Each tube bender has four of these pivots, 80,000 a year, on which moulded blocks swivel as they press on the tube. The datum is the face of a 6 mm thick steel crossbar with a 10 mm hole, opened at 90° to 12 mm on its far face, which must stay flat for clamping. The block has a 12.3 mm bore, reaches from 0.2 to 31.8 mm above the datum and must not come off; it loads the pivot sideways with 1.63 kN at a height of 18 mm, outdoors and with little grease.

At 80,000 a year a headed pin with a riveted end beats a turned pin with a nut, and nothing stands out of the crossbar's far face. I cold head it from 23MnB4, harden it locally round the shoulder, zinc plate it and rivet the soft end.

- **Post:** 12 mm in diameter, 0.3 mm under the bore, and 32 mm long, so the block keeps 0.2 mm of end play at each end.
- **Tail:** 10 mm in diameter. The load gives 1630 × 18 = 29 N·m at the crossbar's face, or 300 MPa in the tail. That is why the hardening is placed there.
- **Shoulder:** the step from 12 to 10 mm seats on the crossbar and sets the height.
- **Rivet:** the end swells to 12 mm in the countersink and finishes flush.
- **Head:** 18.5 mm across and 4.5 mm high, domed, with a 1 mm rim. It overlaps the bore by 3 mm all round.

The model, in CadQuery:

```python
"""Block pin. The shoulder lies on z = 0, and the tail is riveted flush into the crossbar."""

import cadquery as cq

CROSS_T = 6
POST_D, POST_L, CAP_D, CAP_H, CAP_RIM = 12, 32, 18.5, 4.5, 1
TAIL_D, RIVET_D = 10, 12

DOME_H = CAP_H - CAP_RIM
DOME_R = ((CAP_D / 2) ** 2 + DOME_H**2) / (2 * DOME_H)

end = [(0, -CROSS_T), (RIVET_D / 2, -CROSS_T), (TAIL_D / 2, (RIVET_D - TAIL_D) / 2 - CROSS_T)]
result = (
    cq.Workplane("XZ")
    .polyline([*end, (TAIL_D / 2, 0), (POST_D / 2, 0), (POST_D / 2, POST_L), (CAP_D / 2, POST_L), (CAP_D / 2, POST_L + CAP_RIM)])
    .radiusArc((0, POST_L + CAP_H), -DOME_R)
    .close()
    .revolve(360, (0, 0, 0), (0, 1, 0))
)
```
